Below the insulator of a pole-top fuse cutout, 200 A must pass from a sprung contact at the hinge to the customer's jumper. The conductor lies against the underside of a steel arm. Distances count outward from the insulator's axis, and depths from the arm's underside.

- The contact's root is clamped to the conductor from 181 to 212 mm out.
- One M8 bolt, 201 mm out, holds contact and hinge. Two keys on the hinge, 30.3 mm apart, stand beside the conductor from 181 to 193 mm. They must find a firm edge there, or the hinge turns on its bolt.
- An M6 arm screw passes through, 24 mm out, with a 14 mm washer.
- The jumper sits on two M8 bolts, 31 and 61 mm deep, on an upright face 8 mm out. It may pull 170 N on the deeper one, square to that face.
- No more than 2.5 A/mm², in rain and industrial dirt.
- 2,400 needed a year.

The piece has two jobs: to carry the current and to stop the hinge from turning.

For the second, its edges are the key. At 30 mm wide it has 0.15 mm of play on each side between the hinge's lugs, so a single bolt is enough. It runs on to 214 mm, and so backs the contact's root over its full length.

Copper 4 mm thick gives 120 mm², or 1.7 A/mm² at 200 A. Beside a 9 mm bolt hole 84 mm² remain, at 2.4 A/mm², still inside the limit.

The jumper's end is the same strip, turned through a right angle, which saves a joint. The lug reaches 76 mm from the arm, 15 mm beyond the farther bolt. A pull of 170 N on that bolt, 59 mm from the strip under the arm, makes 10 N·m; on 80 mm³ that is 125 MPa, about 0.6 of the 200 MPa at which half-hard copper yields. Soft copper would bend, so the order must name the temper.

Laser cutting and one bend need no special tool. The hole for the arm screw lies less than 5 mm from the bend, so it is drilled after bending, which would pull it oval. Tin protects the bolted faces.

The model, in CadQuery:

```python
"""Lower strap, drawn upside down: x counts from the insulator's axis, z downward from the arm's top face, 8 mm above its underside."""

import cadquery as cq

PAD_CIRCLE = 48
CLEAR = {6: 6.6, 8: 9}  # ISO 273, medium
ARM_T = 8
LOWER_ARM_L = 214
STRAP_T, STRAP_W = 4, 30
LUG_X, LUG_TOP, LUG_END, LUG_PITCH = 8, 84, 15, 30  # two M8 studs for cable lugs
LUG_Z = [LUG_TOP - LUG_END - i * LUG_PITCH for i in (0, 1)]
HINGE_BOLT_X = 201

bar = (
    cq.Workplane("XZ")
    .polyline(
        [
            (LUG_X, LUG_TOP),
            (LUG_X, ARM_T),
            (LOWER_ARM_L, ARM_T),
            (LOWER_ARM_L, ARM_T + STRAP_T),
            (LUG_X + STRAP_T, ARM_T + STRAP_T),
            (LUG_X + STRAP_T, LUG_TOP),
        ]
    )
    .close()
    .extrude(STRAP_W / 2, both=True)
)

# Bend, with an inside radius of one thickness
bar = bar.edges(
    cq.selectors.NearestToPointSelector((LUG_X + STRAP_T, 0, ARM_T + STRAP_T))
).fillet(STRAP_T)
bar = bar.edges(
    cq.selectors.NearestToPointSelector((LUG_X, 0, ARM_T))
).fillet(2 * STRAP_T)

# Lug studs
bar = bar.cut(
    cq.Workplane("YZ", origin=(LUG_X, 0, 0))
    .pushPoints([(0, z) for z in LUG_Z])
    .circle(CLEAR[8] / 2)
    .extrude(STRAP_T)
)

# Pad screw and hinge bolt
foot = cq.Workplane("XY", origin=(0, 0, ARM_T))
bar = bar.cut(foot.center(PAD_CIRCLE / 2, 0).circle(CLEAR[6] / 2).extrude(STRAP_T))
bar = bar.cut(foot.center(HINGE_BOLT_X, 0).circle(CLEAR[8] / 2).extrude(STRAP_T))

result = bar
```
